- One sits at each end of a permanent-magnet rotor; metal is drilled out of it to balance the rotor.
- Datum: shaft axis and the end face of the rotor's core.
- Shaft: 13.02 mm. At one end its shoulder stands 4 mm from the core and fixes the core's place through this part.
- Core: 20.2 mm across. Four pegs stand on its face at radius 8.3, 1.8 mm square and 0.2 mm high.
- Magnets lie round the core, radius 10.1 to 13.1, and must not creep out endways.
- Stationary plastic begins at radius 13.8.
- Rotor 0.33 kg, 5,000 rpm, about 120 °C.
- 10,000 a year.

The ring lies close to the magnets' ends, so it must not be magnetic, or it would short part of their field. It should also be heavy, so that small holes count. Brass C360 does both and turns quickly from bar.

For grade G2.5 at 5,000 rpm, a 0.33 kg rotor may keep about 1.6 g mm of unbalance. One hole 3 mm wide and 3 mm deep, at radius 10.5, takes out 0.18 g, or 1.9 g mm. In aluminium the same hole would give a third of that.

The thickness is 4 mm, as the shoulder asks. The outside is 25 mm: it overlaps the magnets and stays 1.3 mm inside the plastic. The bore is 13.06 mm, a slide fit that leaves room for adhesive.

On the core's side the face is sunk by 0.3 mm out to 19 mm diameter. The pegs' corners reach radius 9.25 and stand in that recess, so the rim lies flat on the core. The edges of bore and rim are chamfered.

CAD program (CadQuery, mm):

```python
"""Balance ring. Its outer face lies on z = 0, and the core's end face on z = 4."""

import cadquery as cq

CORE_BORE = 13.06
BALANCE_D, BALANCE_THICKNESS, BALANCE_CHAMFER = 25, 4, 0.3
BALANCE_RELIEF_D, BALANCE_RELIEF = 19, 0.3  # room for the pegs on the core's face

inside, outside = cq.selectors.RadiusNthSelector(0), cq.selectors.RadiusNthSelector(-1)
ring = (
    cq.Workplane("XY")
    .circle(BALANCE_D / 2)
    .circle(CORE_BORE / 2)
    .extrude(BALANCE_THICKNESS)
    .faces(">Z")
    .workplane(origin=(0, 0, BALANCE_THICKNESS))
    .circle(BALANCE_RELIEF_D / 2)
    .cutBlind(-BALANCE_RELIEF)
    .edges(inside + outside)
    .chamfer(BALANCE_CHAMFER)
)

result = ring
```
